- The middle floor of a robot's sack gripper: everything above and below is screwed to it.
- Datum: the plate's centre, x along the claw rows.
- Above: four posts, 20 mm across, M8 threads in their ends, at (±196, ±99) mm.
- Below: four legs, 15 × 50 mm, centred at (±220, ±110), each with two M6 threads 34 mm apart in y.
- Below: two cylinder brackets, 12 × 40 mm, at (48, −112) and (−48, 112), each with two M6 threads 24 mm apart in y. Each takes 754 N sideways, 74 mm under the plate.
- On top: valve block 90 × 130 mm at (62, 0), M5 at y = ±50; air regulator 56 × 110 mm at (−40, 0), M5 at y = ±42.
- Hoses and switch leads must pass down to the cylinders, the leads from boxes above x = ±165.
- Carries a 25 kg sack. Outline at most 600 × 400 mm. Weight counts against payload.
- 300 a year.

Everything meets this plate at right angles through plain screw holes, so a flat sheet does the job: 6061, cut by laser, drilled, its edges broken by 0.5 mm on a router.

The legs set the outline. 460 × 280 mm covers them with 2.5 mm to spare at the ends and 5 mm at the sides, well inside the sack.

Each cylinder tips its bracket with 754 N × 74 mm = 56 N m, and the brackets stand away from the legs. The plate is therefore 10 mm thick and left solid round their screws.

Two windows of 100 × 150 mm take weight out where no screw sits, and the switch leads drop through them from the boxes above. Two smaller ones, 26 × 60 mm, pass the air hoses beside the brackets. All windows have 10 mm corners, and their edges are broken too, because hoses and leads touch them.

The holes are plain clearance holes; the threads are in the posts, legs, brackets and valve units.

CAD program (CadQuery, mm):

```python
"""Deck plate."""

import cadquery as cq

EDGE_BREAK = 0.5
CLEARANCE = {3: 3.4, 4: 4.5, 5: 5.5, 6: 6.6, 8: 9, 10: 11, 12: 13.5, 16: 17.5, 20: 22}
PLATE_T = 10
DECK_PLATE = (460, 280)
POST_AT = (196, 99)
LEG_AT = (220, 110)
LEG_SCREW = 17
CYLINDER_X = 48
BRACKET_Y = -112
VALVE_X = 62
REGULATOR_X = -40


def corners(x, y):
    return [(x, y), (-x, y), (-x, -y), (x, -y)]


def windows(w, h, points):
    return (
        cq.Workplane("XY")
        .pushPoints(points)
        .rect(w, h)
        .extrude(PLATE_T)
        .edges("|Z")
        .fillet(10)
    )


POSTS, LEGS = corners(*POST_AT), corners(*LEG_AT)
LEG_POINTS = [(x, y + dy) for x, y in LEGS for dy in (-LEG_SCREW, LEG_SCREW)]
BRACKET_POINTS = [(s * CYLINDER_X, s * (BRACKET_Y + y)) for s in (1, -1) for y in (-12, 12)]
VALVE_POINTS = [(VALVE_X, y) for y in (-50, 50)] + [(REGULATOR_X, y) for y in (-42, 42)]

plate = (
    cq.Workplane("XY")
    .rect(*DECK_PLATE)
    .extrude(PLATE_T)
    .edges("|Z")
    .fillet(8)
    .cut(windows(100, 150, [(-150, 0), (165, 0)]))
    .cut(windows(26, 60, [(0, -92), (0, 92)]))
)

# The rims of the plate and its windows are broken, but not the screw holes
plate = plate.faces("|Z").edges().chamfer(EDGE_BREAK)

result = (
    plate.faces(">Z")
    .workplane(origin=(0, 0, PLATE_T))
    # post screw holes
    .pushPoints(POSTS)
    .hole(CLEARANCE[8])
    # leg and bracket screw holes
    .faces(">Z")
    .workplane(origin=(0, 0, PLATE_T))
    .pushPoints(LEG_POINTS + BRACKET_POINTS)
    .hole(CLEARANCE[6])
    # valve screw holes
    .faces(">Z")
    .workplane(origin=(0, 0, PLATE_T))
    .pushPoints(VALVE_POINTS)
    .hole(CLEARANCE[5])
)
```
